We need a casing for a winch gearmotor that works at 6,000 m in oil kept at sea pressure by a bladder. Stainless steel covers close both ends. Each has a spigot 63.9 mm across and 16 mm long, with a 2.5 mm O-ring on a 60 mm groove floor, and four M4 screws on a 72 mm circle. Two clamps of 80 mm bore grip the outside, centred 35 and 175 mm from the front end.

The motor and its clutch hang from the front cover and reach 187 mm in from that end; their aluminium mounting plate is 63.8 mm across and needs centring. Allow at least 15 mm behind them for leads, before the rear spigot. The casing passes on up to 10 N m of motor torque, and 0.4 kN of side pull at the front cover. Outside is seawater, and four are needed a year.

Because the oil is at sea pressure, the wall holds no pressure difference; it keeps oil in, carries the drive's loads and, at depth, grips the metal inside it. Acetal does that, machines cleanly and cannot corrode.

It is a plain tube, 80 mm outside to suit the clamps and 64 mm inside for the spigots. The straight bore also centres the motor's plate, with 0.1 mm a side on deck. The length is 220 mm: 187 for the drive, 16 for the rear spigot and 17 for leads.

From 20 C on deck to 2 C and 61 MPa at depth, acetal shrinks by 18 x 0.00011 + 61 x (1 - 2 x 0.35) / 2,900 = 0.8%, or 0.5 mm on the bore. The metal hardly shrinks, so the bore becomes about 0.4 mm tight on the spigots and 0.3 mm on the plate. That stretches the wall with 0.4 / 64 x 2,900 = 18 MPa, and about 36 where the screw threads take half of it. Acetal yields near 65 MPa, so it holds, and it lets go again on the way up.

The O-ring stands about 65 mm across on its groove, so each mouth opens to 65.2 mm over 2 mm and does not shave it. The bore then squeezes the cord by a fifth.

Four M4 threads, 14 mm deep for plastic, sit mid-wall in each end. The motor's 10 N m puts 10 / (4 x 0.036) = 69 N across each; the side pull enters through the spigot, near the front clamp. The can is bored half from each end, so the tool stays short.

The part in CadQuery (millimetres):

```python
"""Motor can."""

import cadquery as cq

SMALL_D = 80
CAN_BORE, CAN_L, CAN_BOLT_R, CAN_SCREW_DEPTH = 64, 220, 36, 14
COARSE = {3: 0.5, 4: 0.7, 5: 0.8, 6: 1, 8: 1.25}


def tap_drill(d, depth):
    """Diameter and depth of the drill for a tapped hole."""
    pitch = COARSE[d]
    return round((d - pitch) * 10 + 0.1) / 10, depth + 3 * pitch


def end_holes(r, m, depth):
    """Cutters for the holes in the top end; threads are plain, at their major diameter."""
    core, core_depth = tap_drill(m, depth)
    threads = cq.Workplane("XY").polarArray(r, 45, 360, 4).circle(m / 2).extrude(-depth)
    cores = cq.Workplane("XY").polarArray(r, 45, 360, 4).circle(core / 2).extrude(-core_depth)
    return threads.union(cores)


LEAD_IN = (0.6, 2)  # the lead-in of a spigot, and of a motor can's bore: across, along

CAN_HOLES = end_holes(CAN_BOLT_R, 4, CAN_SCREW_DEPTH)

can = (
    cq.Workplane("XZ")
    .polyline(
        [
            (SMALL_D / 2, 0),
            (CAN_BORE / 2 + LEAD_IN[0], 0),
            (CAN_BORE / 2, -LEAD_IN[1]),
            (CAN_BORE / 2, -CAN_L + LEAD_IN[1]),
            (CAN_BORE / 2 + LEAD_IN[0], -CAN_L),
            (SMALL_D / 2, -CAN_L),
        ]
    )
    .close()
    .revolve(360, (0, 0, 0), (0, 1, 0))
    .cut(CAN_HOLES)
    .cut(CAN_HOLES.mirror("XY", (0, 0, -CAN_L / 2)))
)

result = can
```
